Job: grip a 6.35 mm nylon tube in a brass fitting. The tube goes in by hand, must resist a 50 N pull, and comes free when a finger presses this part inward.

Depths are from the fitting's end face. Its bore is 7.8 mm down to 9 mm, then widens at 15 degrees to the axis until it reaches a 9 mm chamber, whose floor is at 14.8 mm. An O-ring of 1.78 mm cord lies on that floor and must keep its room. A locknut with an 11.5 mm minor bore has to pass over whatever stands outside the fitting.

It should snap in without tools at assembly, stay in when no tube is fitted, and be replaceable. It meets oil mist from -40 to 100 °C. Quantity: 20,000 a year.

The widening bore can do the gripping: fingers with barbs behind it are forced inward when the tube pulls. Fingers must spring, so the metal is phosphor bronze, turned from bar and slit by two saw cuts into four.

The barbs are 8.3 mm across, so each finger bends 0.25 mm to pass the 7.8 mm bore. Slits 12 mm long and walls tapering from about 0.55 to 0.4 mm keep that elastic. Inside, a sharp tooth stands at 6.1 mm diameter. A ramp lets the tube in, and the square face behind the edge resists its return.

At rest the head stands 1.2 mm off the fitting. Pressing it home moves the barbs 1.2 × tan 15° = 0.32 mm clear of the cone, more than the 0.125 mm by which the tube spreads them. The O-ring still has 2.3 mm. The 10.5 mm head passes through the nut. Grip needs a pull test.

The model, in FreeCAD:

```python
"""Collet: z = 0 under the head, fingers toward -z. At rest the fitting's end face is at z = -1.2."""

import FreeCAD as App
import Part
from FreeCAD import Vector
from math import radians, tan

TUBE_BORE = 6.6
THROAT_D, CONE_DEPTH, CONE_ANGLE = 7.8, 9, 15
LEAD_IN = 0.3  # at the mouth of the bore, where the tube enters
HEAD_D, HEAD_T, HEAD_CHAMFER = 10.5, 1.5, 0.3
SLEEVE_D, WAIST_D, BARB_D, BARB_TIP_D, BARB_LEAD, RELEASE = 7.7, 7.4, 8.3, 7.6, 0.8, 1.2
FINGERS, FINGER_L, SLIT_W, SLIT_L = 4, 12.5, 1.2, 12  # 30 N/mm each, and still elastic as they pass the throat
TOOTH_D, TOOTH_Z, TOOTH_RAMP = 6.1, -11.5, 0.35  # a sharp edge, set into the tube with 3.75 N a finger
CONE_SLOPE = tan(radians(CONE_ANGLE))
BARB = [(BARB_TIP_D / 2, -FINGER_L), (BARB_D / 2, BARB_LEAD - FINGER_L),
        *[(d / 2, -RELEASE - CONE_DEPTH - (d - THROAT_D) / 2 / CONE_SLOPE) for d in (BARB_D, WAIST_D)]]
HEAD = [(SLEEVE_D / 2, -RELEASE), (SLEEVE_D / 2, 0), (HEAD_D / 2, 0), (HEAD_D / 2, HEAD_T - HEAD_CHAMFER), (HEAD_D / 2 - HEAD_CHAMFER, HEAD_T)]
COLLET_BORE = [(TUBE_BORE / 2 + LEAD_IN, HEAD_T), (TUBE_BORE / 2, HEAD_T - LEAD_IN), (TUBE_BORE / 2, TOOTH_Z + TOOTH_RAMP)]
TOOTH_FACE = [(TOOTH_D / 2, TOOTH_Z), (TUBE_BORE / 2, TOOTH_Z), (TUBE_BORE / 2, -FINGER_L)]

points = [Vector(r, 0, z) for r, z in BARB + HEAD + COLLET_BORE + TOOTH_FACE]
profile = Part.Face(Part.makePolygon(points + points[:1]))
collet = profile.revolve(Vector(0, 0, 0), Vector(0, 0, 1), 360)

slit = Part.makeBox(HEAD_D / 2, SLIT_W, SLIT_L, Vector(0, -SLIT_W / 2, -FINGER_L))
for i in range(FINGERS):
    collet = collet.cut(slit.rotated(Vector(0, 0, 0), Vector(0, 0, 1), i * 360 / FINGERS))

result = collet
Part.show(result)
```
